A plastic cable block is screwed to the flat top of a motor housing, and the joint must keep out water jets (IP65) at about 85 C. We need the seal between them, 10,000 a year.

Origin: midway between the block's two screws, x across, y rearward. The block's rim is 36 wide and runs from y = -13.5 to 15.5, with walls 1.8 thick. Two feet, 5.2 across, at x = ±14.3 stop on the housing and hold the rim 0.8 above it. The screws pass through them, so water can come in there.

At the front a cable grommet stands in a pocket 11.6 wide, from y = -11.7 to -8.7, with walls 1 thick. It needs a bed to press on.

Keep clear of an opening 19 x 9.4 centred at y = 3.7, a clamp with half-round ends (radius 3.1) reaching x = ±11.1 between y = -7.4 and -1.2, and an earth lug 5.5 across at (12.9, 7.6).

The feet fix the gap at 0.8, so a 1 mm sheet is squeezed by 20%. Silicone stays elastic at 85 C.

The frame is 36.4 x 29 outside and 31.6 x 24.6 inside. It reaches 0.4 further in than the block's walls, so a small shift at assembly does not uncover them, and still clears the earth lug.

Round each foot a pad of 3.7 radius has a 5.4 hole, which seals the screw from the inside of the block. That leaves a web only 1 mm wide. A steel-rule die would tear or distort it, so the gasket is pressed in a mould.

At the front a pad 14.4 wide fills the area under the pocket and its walls. The grommet then presses on rubber, and the seal runs unbroken from the housing to the cable.

The model, in build123d:

```python
"""Block gasket."""

from build123d import *

EDGE = 0.4
BLOCK_FRONT = -13.5
BLOCK_REAR = 15.5
BLOCK_W = 36
BLOCK_WALL = 1.8
BLOCK_SCREW_X = 14.3
BLOCK_GASKET_T = 1
BLOCK_FOOT_D = 5.2
POCKET_W = 11.6
POCKET_L = 3
POCKET_WALL = 1
BLOCK_POINTS = [(-BLOCK_SCREW_X, 0), (BLOCK_SCREW_X, 0)]
POCKET_FROM = BLOCK_FRONT + BLOCK_WALL
POCKET_TO = POCKET_FROM + POCKET_L

length, middle, rim = BLOCK_REAR - BLOCK_FRONT, (BLOCK_REAR + BLOCK_FRONT) / 2, BLOCK_WALL + EDGE
with BuildPart() as part:
    with BuildSketch():
        with Locations((0, middle)):
            RectangleRounded(BLOCK_W + EDGE, length, 0.8)
            RectangleRounded(BLOCK_W - 2 * rim, length - 2 * rim, 1, mode=Mode.SUBTRACT)
        # Pads round the block's feet and under the grommet's pocket
        with Locations(*BLOCK_POINTS):
            Circle(BLOCK_W / 2 - BLOCK_SCREW_X)
            Circle(BLOCK_FOOT_D / 2 + 0.1, mode=Mode.SUBTRACT)
        with Locations((0, POCKET_TO + POCKET_WALL)):
            RectangleRounded(POCKET_W + 2 * (POCKET_WALL + EDGE), POCKET_L + 2 * POCKET_WALL, 1, align=(Align.CENTER, Align.MAX))
    extrude(amount=BLOCK_GASKET_T)

result = part.part
```
